A drone's spray boom folds by 105 degrees and must click into place both spread and stowed, by means of a sliding part on the boom that a spring presses against the fixed fork of coated aluminium; 400 are wanted a year. Measured along the boom from the fold's pivot, the fork shows a flat at 24 mm in either position, and between them a nose that reaches 27 mm; the boom's shank there is 30 mm round. The spring is 41 mm across and 65 mm long as fitted, pushes with 310 N, and rests at its outer end on a fixed ring of 43.4 mm diameter, from 115 to 118 mm. Nobody will grease it, and it works in spray and dust.

Without grease, against coated aluminium, acetal is the natural choice: it slides dry and does not corrode. Everything is round, so I turn it.

The end face sits 24 mm from the pivot, flat on the fork. To fold the boom, the hand must tip that face over the flat's edge, sqrt(27² - 24²) = 12.4 mm off the pivot. With 310 N that takes about 3.8 N m against the spring alone. The face also rubs on that edge, 24 mm out along the boom: at a dry friction coefficient of about 0.2 this adds 0.2 × 310 N × 24 mm = 1.5 N m, so the hand needs a little over 5 N m. The sleeve then rides back 3 mm over the nose and drops onto the other flat.

A bore of 30.3 mm, 26 mm long, guides it on the shank. Behind that the bore opens to 44 mm for the spring, which bears on the step at 50 mm. The skirt runs on to 125 mm, past the fixed ring, so the spring stays covered and fingers stay out. The outside is 52 mm, with a 4 mm wall round the spring, and tapers to 49 mm at the open end.

CAD program (build123d, mm):

```python
"""Detent sleeve."""

from math import radians, sin, tan
from build123d import *

X = Vector(1, 0, 0)
Z = Vector(0, 0, 1)
knuckle_d = 30
detent_flat = 24
spring_x0 = 50


def rounded_wire(corners, radii, closed=True):
    """A chain of lines through corners, with a tangent arc at each corner that has a radius."""
    ends = []
    for k, (corner, r) in enumerate(zip(corners, radii)):
        if not r:
            ends.append((corner,))
            continue
        back, on = (corners[k - 1] - corner).normalized(), (corners[(k + 1) % len(corners)] - corner).normalized()
        half = radians(back.get_angle(on)) / 2
        ends.append((corner + back * (r / tan(half)), corner + (back + on).normalized() * (r / sin(half) - r), corner + on * (r / tan(half))))
    edges = []
    for k, end in enumerate(ends):
        if len(end) == 3:
            edges.append(Edge.make_three_point_arc(*end))
        following = ends[(k + 1) % len(ends)][0]
        if (closed or k < len(ends) - 1) and (following - end[-1]).length > 1e-6:
            edges.append(Edge.make_line(end[-1], following))
    return Wire(edges)


def sketch(plane, corners):
    """A face on plane through corners (u, v) or (u, v, radius)."""
    if sum(a[0] * b[1] - b[0] * a[1] for a, b in zip(corners, corners[1:] + corners[:1])) < 0:
        corners = corners[::-1]
    return Face(rounded_wire([plane.from_local_coords((c[0], c[1], 0)) for c in corners], [c[2] if len(c) > 2 else 0 for c in corners]))


def turned(profile, at=(0, 0, 0), axis=Z, mode=Mode.ADD):
    """Revolves the profile (radius, distance along the axis)."""
    across = X if abs(axis.X) < 1e-9 else Z.cross(axis).normalized()
    revolve(sketch(Plane(at, across, across.cross(axis)), profile), Axis(at, axis), mode=mode)


sleeve_end, sleeve_bore = 125, knuckle_d / 2 + 0.15
sleeve_outside = [(24.5, sleeve_end), (26, sleeve_end - 25), (26, detent_flat)]
sleeve_inside = [(22.5, sleeve_end), (22, sleeve_end - 0.5), (22, spring_x0), (sleeve_bore, spring_x0), (sleeve_bore, detent_flat)]

with BuildPart() as sleeve:
    turned([*sleeve_outside, *sleeve_inside[::-1]], axis=X)

result = sleeve.part
```
